Design the piece that joins a robot's upper-arm tube to its elbow casting. Take z = 0 at the casting's mouth, with +z along the tube.

The casting has a socket of 88 mm diameter, 14 mm deep, and is 99 mm across outside. Eight M4 screws come in radially at z −7.5, every 45° from 22.5°; they are 12 mm long and end 36.5 mm from the axis. The tube is 90 mm outside and 84 mm inside and begins at z 3. Two 4 mm dowels cross its wall at z 18, at 0° and 180°.

The elbow's drive can peak at 120 N m, which arrives as bending. With the upper arm upright, the drive in the robot's base can twist the piece by up to 204 N m. Cables and their plugs pass through the middle. The piece shows, and matches a white arm. 120 a year.

A ring with a plug at one end and a spigot at the other suits turning from 6061-T6 bar, with threads and dowel holes drilled in a jig.

The plug is 87.92 mm across, 0.08 mm under the socket, and stops 0.3 mm short of its floor, so that the 99 mm collar seats on the mouth. Its 6.5 mm wall is tapped right through for the eight M4. Twisted by 204 N m, each screw carries 204 / 0.044 / 8 = 580 N sideways. Bent by 120 N m, the outermost carry up to 2 × 120 / 0.044 / 8 = 680 N, which an M4 bears easily.

The spigot is 83.7 mm across and 30 mm long, which leaves 0.15 mm all round for adhesive. Twisted by 204 N m, the bond sees 0.62 MPa, and bent by 120 N m about 0.73 MPa. The two reamed dowel holes keep tube and flange in line while it sets.

A straight 75 mm bore runs through for the cables. The 12 mm screws would stand 1 mm into it, where their ends can chafe a lead. M4 × 10 therefore take their place, which end 1 mm short of the bore and still have 5.5 mm of thread; the casting's designer is asked to list them for this joint. The flange is painted white once the tube is bonded on, with plug, seat, threads and bore masked: the plug has only 0.04 mm of play a side.

The part in CadQuery (millimetres):

```python
"""Upper elbow flange."""

import cadquery as cq

UPPER_TUBE = 90
TUBE_WALL = 3
TUBE_LAP = 30
LINK_PIN = (4, 6)  # two dowels at each end of a tube keep its flanges in line while the adhesive sets; they lie flush, and are painted over
SOCKET_PLAY = 0.08

# The elbow's side branch
BRANCH_R = 49.5
SOCKET, SOCKET_DEPTH = 88, 14
RADIAL_M, RADIAL_N, RADIAL_EDGE = 4, 8, 7.5
COLLAR = 3


def tube_flange(tube):
    """Plugs into a side branch, and is bonded into a link's tube. z = 0 at the branch's face."""
    plug = (SOCKET - SOCKET_PLAY) / 2
    spigot = (tube - 2 * TUBE_WALL - 0.3) / 2
    bore = SOCKET / 2 - (RADIAL_M + 2.5)
    bottom, end = 0.3 - SOCKET_DEPTH, COLLAR + TUBE_LAP

    flange = (
        cq.Workplane("XZ")
        .polyline([
            (bore + 0.5, bottom),
            (plug - 0.6, bottom),
            (plug, bottom + 0.6),
            (plug, 0),
            (BRANCH_R, 0),
            (BRANCH_R, COLLAR - 2),
            (BRANCH_R - 2, COLLAR),
            (spigot, COLLAR),
            (spigot, end - 1),
            (spigot - 1, end),
            (bore + 0.5, end),
            (bore, end - 0.5),
            (bore, bottom + 0.5),
        ])
        .close()
        .revolve(360, (0, 0, 0), (0, 1, 0))
    )

    # The radial screws of a socket whose mouth is z = 0, drilled in opposite pairs
    screws = cq.Workplane("YZ", origin=(0, 0, -RADIAL_EDGE)).circle(RADIAL_M / 2).extrude(BRANCH_R, both=True)
    for k in range(RADIAL_N // 2):
        flange = flange.cut(screws.rotate((0, 0, 0), (0, 0, 1), (k + 0.5) * 360 / RADIAL_N))

    # The dowels, from a side branch's face
    pins = cq.Workplane("YZ", origin=(0, 0, COLLAR + TUBE_LAP / 2)).circle(LINK_PIN[0] / 2).extrude(BRANCH_R, both=True)
    return flange.cut(pins)


result = tube_flange(UPPER_TUBE)
```
